This is the middle body of a small model servo. It carries motor, gear pin and potentiometer in line, between a cover above and a cap below. Take z from the lower joint and x from the middle, towards the lead end; the upper joint is at z = 11.9.

- Motor, 8 mm across, 12 long: axis x = -6.24, top face z = 10.3, with a 3.5 mm nose 0.8 high.
- Pin, 1.2 mm: x = -0.52, lower end z = 8.3, up to 5 N sideways. A 9.3 mm wheel turns on it from z = 11.6.
- Potentiometer, 8.8 mm across, flats 7.8 apart, 3 high: x = 5.5, base z = 8.4. Its shaft floats in it, so the shaft's end brings any thrust straight down onto the seat. Three lugs hang below at x = 8.3, 2 mm apart.
- Four 1 mm screws pass at x = ±9.95, y = ±4.35.
- A soft lead grommet, 3.5 wide and 2.1 high, leaves at the lower joint.
- Control board, 11 × 9 mm, pressed into the cap: x = -1.8 to 9.2, top face z = -0.1. It may rise by that 0.1 mm and no further.

It must fit a 23.4 × 12 mm pocket. 50,000 a year.

Three shaft lines have to stay true to each other, so I form a seat for each of them in this one moulding. Polycarbonate is stiff and holds its size. The body is 23 × 11.8 mm with 1.1 mm walls and 0.5° of draft.

A 1.1 mm deck locates the motor's nose in a 3.52 mm seat. Below it a bulkhead, two ribs and the end wall form a cradle 6 mm deep with 0.1 mm for glue. The pin stands in a blind socket inside a 2.8 mm boss, whose top at z = 11.55 also carries the wheel.

Towards the lead the deck steps down to a well. Its 1.3 mm floor takes the shaft's thrust, and five ribs and the well's wall centre the potentiometer and key its flats. The window for the lugs lies off centre, so it fits one way round only. Six ribs, three a side, reach down to z = 0, 0.1 mm above the board's edges, and keep it in the cap.

Both joints are stepped against dust. The grommet's notch is 1.9 mm high, which squeezes it by 0.2 mm.

CAD program (CadQuery, mm):

```python
"""Middle case."""

from math import radians, tan
import cadquery as cq

LENGTH, WIDTH, CORNER_R = 23, 11.8, 1.1
CAP_H = 3.8
MIDDLE_H = 11.9
WALL = 1.1
DRAFT = 0.5
BASE_R = 0.6
INSIDE_R = 0.3
BLEND_R = 0.5
STEP_W, STEP_H, STEP_PLAY = 0.5, 0.4, 0.1  # stepped dust joint at both seams
LEAD_IN = 0.15
RIB_T, RIB_REACH = 0.8, 0.8
DECK_DROP = 0.5  # the gear deck lies below the upper seam
SEAM_Z = CAP_H + MIDDLE_H
DECK_Z = SEAM_Z - DECK_DROP
UNDER_DECK_Z = DECK_Z - WALL
TOP_INSET = MIDDLE_H * tan(radians(DRAFT))
SCREW_HOLE_D = 1.2
POST_R = 1.3
LONG_POST_R = 1.6
SCREW_INSET = 1.55
SCREW_X, SCREW_Y = LENGTH / 2 - SCREW_INSET, WIDTH / 2 - SCREW_INSET
FACE_1, FACE_2, FACE_3, OUTPUT_FACE = 0.8, 0.9, 1.6, 3
MESH_PLAY = 0.02
DECK_GAP, GAP_1, GAP_2, GAP_3, END_PLAY = 0.2, 0.35, 0.45, 0.3, 0.05  # 0.2 stays between two wheels when all end plays go the wrong way
SEAT_PLAY = 0.02
WHEEL_ROOM_D = 9.9
RIM_GAP = 4
OUTPUT_X, PIN_CENTRES, MOTOR_CENTRES = 5.5, 6, 5.7
PIN_X = OUTPUT_X - PIN_CENTRES - MESH_PLAY
MOTOR_X = PIN_X - MOTOR_CENTRES - MESH_PLAY
GEAR_1_Z = DECK_Z + DECK_GAP
GEAR_2_Z = GEAR_1_Z + FACE_1 + GAP_1
GEAR_3_Z = GEAR_2_Z + FACE_2 + GAP_2
OUTPUT_Z = GEAR_3_Z + FACE_3 + GAP_3
PIN_D, PIN_L, PIN_BOSS_D, PIN_SOCKET_H, PIN_PLAY = 1.2, 12, 2.8, 1.1, 0.1  # a push fit, captive between two blind sockets
PIN_SEAT_Z = OUTPUT_Z + OUTPUT_FACE + GAP_3
PIN_Z = PIN_SEAT_Z + PIN_SOCKET_H - PIN_PLAY - PIN_L
MOTOR_D = 8
MOTOR_NOSE_D = 3.5
CRADLE_DEPTH = 6
BULKHEAD_T = 1.2
GLUE_GAP = 0.1
POT_D = 8.8
POT_FLATS = 7.8
POT_H = 3
POT_RIB_PITCH, POT_RIB_REACH, WELL_X, WELL_FLOOR_T = 2.8, 1, 1.3, 1.3
POT_LUG_X = 2.8
WINDOW_L, WINDOW_W = 5.8, 1.8
POT_Z = DECK_Z - POT_H
RELIEF_H = 2.1
RELIEF_NECK_W = 3.5
RELIEF_PINCH = 0.2
NOTCH_LEAD_IN = 0.3


def level(z, x=0):
    return cq.Workplane("XY", origin=(x, 0, z))


def drafted(outline, depth, angle=DRAFT, end_r=0):
    """A pocket or rib that narrows upward, its end rounded by end_r."""
    prism = level(0).placeSketch(outline).extrude(depth, taper=angle)
    if end_r:
        prism = prism.faces(">Z").edges().fillet(end_r)
    return prism


def drafted_down(outline, z, depth, angle=DRAFT, end_r=0):
    """The same, hanging from z."""
    return drafted(outline, depth, angle, end_r).rotate((0, 0, 0), (1, 0, 0), 180).translate((0, 0, z))


def case_outline(inset=0, post_r=0):
    """The case in plan, drawn in by inset; with post_r, less the four screw posts."""
    outline = (
        cq.Sketch()
        .rect(LENGTH - 2 * inset, WIDTH - 2 * inset)
        .vertices()
        .fillet(max(CORNER_R - inset, BASE_R))
        .reset()
    )
    if post_r:
        outline = outline.rarray(2 * SCREW_X, 2 * SCREW_Y, 2, 2).circle(post_r, mode="s").reset().clean()
    return outline


def room_outline(inset, post_r):
    """The inside of a case part in plan, blended into its screw posts."""
    return case_outline(inset, post_r).vertices().fillet(BLEND_R).reset()


def pot_outline(play=0):
    return (
        cq.Sketch()
        .circle((POT_D + play) / 2)
        .rect(2 * POT_D, POT_FLATS + play, mode="i")
        .clean()
    )


def countersunk(r, sink_r, depth, angle=82):
    """A hole going up from the origin, countersunk there and kept clear below."""
    sink_h = (sink_r - r) / tan(radians(angle / 2))
    return (
        cq.Workplane("XZ")
        .polyline([(0, -depth), (sink_r, -depth), (sink_r, 0), (r, sink_h), (r, depth), (0, depth)])
        .close()
        .revolve(360, (0, 0, 0), (0, 1, 0))
    )


deck, under_deck, pin_boss = DECK_Z - CAP_H, UNDER_DECK_Z - CAP_H, GEAR_1_Z - END_PLAY - CAP_H
floor, under_floor = POT_Z - CAP_H, POT_Z - WELL_FLOOR_T - CAP_H
rib_w = RIB_REACH + STEP_W
rib_span = WIDTH - 2 * WALL - RIB_REACH + STEP_W
bulkhead_x = MOTOR_X + MOTOR_D / 2 + BULKHEAD_T / 2 - LEAD_IN

case = drafted(case_outline(), MIDDLE_H)

# A rim on the seam locates the cover; it is open beside the first wheel
rim = (
    level(MIDDLE_H)
    .placeSketch(case_outline(TOP_INSET + STEP_W + STEP_PLAY, POST_R + STEP_PLAY))
    .extrude(STEP_H)
    .cut(level(MIDDLE_H).placeSketch(case_outline(TOP_INSET + WALL)).extrude(STEP_H))
    .cut(level(MIDDLE_H, PIN_X).rect(RIM_GAP, WIDTH).extrude(STEP_H))
)
case = case.union(rim)
case = case.cut(drafted(room_outline(WALL, LONG_POST_R), under_deck, end_r=INSIDE_R))

# At the lead end the deck steps down into a well for the potentiometer
step = (
    case_outline(STEP_W)
    .push([(WELL_X - WALL - LENGTH / 2, 0)])
    .rect(LENGTH, WIDTH, mode="s")
    .reset()
)
case = case.union(drafted_down(step, deck, deck - under_floor))
gear_room = room_outline(TOP_INSET + WALL, LONG_POST_R)
well = (
    gear_room.copy()
    .push([(WELL_X - LENGTH / 2, 0)])
    .rect(LENGTH, WIDTH, mode="s")
    .reset()
    .vertices("<X")
    .fillet(BLEND_R)
    .reset()
)
case = case.cut(drafted_down(well, MIDDLE_H, MIDDLE_H - floor))
case = case.cut(drafted_down(gear_room, MIDDLE_H, DECK_DROP))
case = case.cut(level(MIDDLE_H, PIN_X).circle(WHEEL_ROOM_D / 2).extrude(-DECK_DROP))

# Five ribs and the well's wall centre and key the potentiometer; its lugs pass the floor one way round only
pot_ribs = (
    level(floor, OUTPUT_X)
    .rarray(POT_RIB_PITCH, WIDTH - 2 * WALL - POT_RIB_REACH + STEP_W, 2, 2)
    .rect(RIB_T, POT_RIB_REACH + STEP_W)
    .pushPoints([(POT_D / 2, 0)])
    .rect(rib_w, RIB_T)
    .extrude(POT_H, taper=DRAFT)
)
case = case.union(pot_ribs)
case = case.cut(level(floor, OUTPUT_X).placeSketch(pot_outline(SEAT_PLAY)).extrude(POT_H))
case = case.cut(
    drafted_down(pot_outline(SEAT_PLAY + 2 * LEAD_IN), deck, 2 * LEAD_IN, 30).translate((OUTPUT_X, 0, 0))
)
case = case.cut(level(floor, OUTPUT_X + POT_LUG_X).slot2D(WINDOW_L, WINDOW_W, 90).extrude(-WELL_FLOOR_T))

# Ribs that stiffen the floor and keep the board in the cap
for x, root in (
    (OUTPUT_X - POT_RIB_PITCH / 2, under_floor),
    (OUTPUT_X + POT_RIB_PITCH / 2, under_floor),
    (bulkhead_x + RIB_T / 2, under_deck),
):
    ribs = cq.Sketch().push([(x, -rib_span / 2), (x, rib_span / 2)]).rect(RIB_T, rib_w).reset()
    case = case.union(drafted_down(ribs, root + STEP_H, root + STEP_H))

# Motor cradle: a bulkhead, two ribs and the end wall
cradle_y = rib_span / 2 - LEAD_IN
cradle = (
    cq.Sketch()
    .push([(bulkhead_x, 0)])
    .rect(BULKHEAD_T, WIDTH - 2 * STEP_W)
    .reset()
    .push([(MOTOR_X, -cradle_y), (MOTOR_X, cradle_y)])
    .rect(RIB_T, rib_w)
    .reset()
)
case = case.union(drafted_down(cradle, under_deck + STEP_H, CRADLE_DEPTH + STEP_H))

# Boss and socket for the gear pin, and the motor's seats
case = case.union(level(under_floor, PIN_X).circle(PIN_BOSS_D / 2).extrude(pin_boss - under_floor))
case = case.cut(
    countersunk(PIN_D / 2, PIN_D / 2 + LEAD_IN, pin_boss + CAP_H - PIN_Z)
    .rotate((0, 0, 0), (1, 0, 0), 180)
    .translate((PIN_X, 0, pin_boss))
)
case = case.cut(
    countersunk((MOTOR_D + GLUE_GAP) / 2, MOTOR_D / 2 + LEAD_IN, CRADLE_DEPTH, 60)
    .translate((MOTOR_X, 0, under_deck - CRADLE_DEPTH))
)
case = case.cut(
    countersunk((MOTOR_NOSE_D + SEAT_PLAY) / 2, MOTOR_NOSE_D / 2 + LEAD_IN, WALL)
    .translate((MOTOR_X, 0, under_deck))
)

# Rebate for the cap's tongue, and the notch for the relief
rebate = (
    level(0)
    .placeSketch(case_outline(STEP_W, POST_R))
    .extrude(STEP_H + STEP_PLAY)
    .cut(level(0).placeSketch(case_outline(WALL + STEP_PLAY)).extrude(STEP_H + STEP_PLAY))
)
case = case.cut(rebate)
neck_y = RELIEF_NECK_W / 2
notch = (
    cq.Workplane("YZ", origin=(LENGTH / 2, 0, 0))
    .polyline([
        (-neck_y - NOTCH_LEAD_IN, 0),
        (neck_y + NOTCH_LEAD_IN, 0),
        (neck_y, NOTCH_LEAD_IN),
        (neck_y, RELIEF_H - RELIEF_PINCH),
        (-neck_y, RELIEF_H - RELIEF_PINCH),
        (-neck_y, NOTCH_LEAD_IN),
    ])
    .close()
    .extrude(-WALL - STEP_W)
)
case = case.cut(notch)

# Screw holes, drafted from both ends
mouth_r = SCREW_HOLE_D / 2 + TOP_INSET / 2
mouths = cq.Sketch().rarray(2 * SCREW_X, 2 * SCREW_Y, 2, 2).circle(mouth_r).reset()
case = case.cut(drafted(mouths, MIDDLE_H / 2))
case = case.cut(drafted_down(mouths, MIDDLE_H, MIDDLE_H / 2))

result = case
```
